When a motor-driven arm runs away inward, a spoke on its shaft hits a rubber buffer. This part holds that buffer between two horizontal aluminium plates.

- The plates' facing sides are 40 mm apart. Each may have a pocket 2 mm deep, cut to your outline; its corners need a radius of at least 3 mm.
- The buffer is 20 mm in diameter, with an M6 stud 10 mm long. Its axis is horizontal, 7.5 mm above the middle between the plates on the left arm and 7.5 mm below it on the right.
- The worst blow is 30 N m at 30 mm from the shaft: 1000 N along the buffer's axis.
- The plates are screwed together over other pillars, which must set their distance.

Two a year, one for each arm.

The blow is sideways, so both ends should be held by shape, not by screws. I mill a bar of 6061-T6, 16 x 10 mm with 3.5 mm corners, whose ends stand in the plates' pockets. It is 43.9 mm long against 44 between the pocket floors, so the other pillars still set the plates' distance.

The M6 thread goes through the 10 mm thickness and takes the whole stud. It lies 7.5 mm off the middle; turned over, the same post suits the other arm.

With supports about 42 mm apart, 1000 N bends it by 1000 x 13.5 x 28.5 / 42 = 9.2 N m. Across the threaded hole, with the round corners taken off, some 129 mm³ of section modulus remains. That gives 71 MPa, against a yield of about 240. Chamfers of 0.2 mm lead the ends into their pockets.

The model, in build123d:

```python
"""Stop post."""

from build123d import *

PILLAR_L = 40
STOP_POST_W, STOP_POST_T, STOP_POST_R, STOP_POST_HOLE_Z = 16, 10, 3.5, 7.5  # turned over for the right side
STOP_POST_SUNK, STOP_POST_PLAY = 2, 0.1  # both its ends stand in pockets of the plates
STOP_POST_L = PILLAR_L + 2 * STOP_POST_SUNK - STOP_POST_PLAY
SMALL_LEAD_IN = 0.2
Y = Vector(0, 1, 0)


def seat(at, out, along=None):
    return Plane(origin=at, x_dir=along, z_dir=out).location


def stop_post_outline():
    with BuildSketch() as outline:
        RectangleRounded(STOP_POST_W, STOP_POST_T, STOP_POST_R)
    return outline.sketch


outline = stop_post_outline()
with BuildPart() as post:
    extrude(outline, amount=STOP_POST_L / 2, both=True)
    chamfer(post.edges().group_by(Axis.Z)[0] + post.edges().group_by(Axis.Z)[-1], SMALL_LEAD_IN)
    with Locations(seat((0, 0, STOP_POST_HOLE_Z), Y)):  # M6
        Hole(3)

result = post.part
```
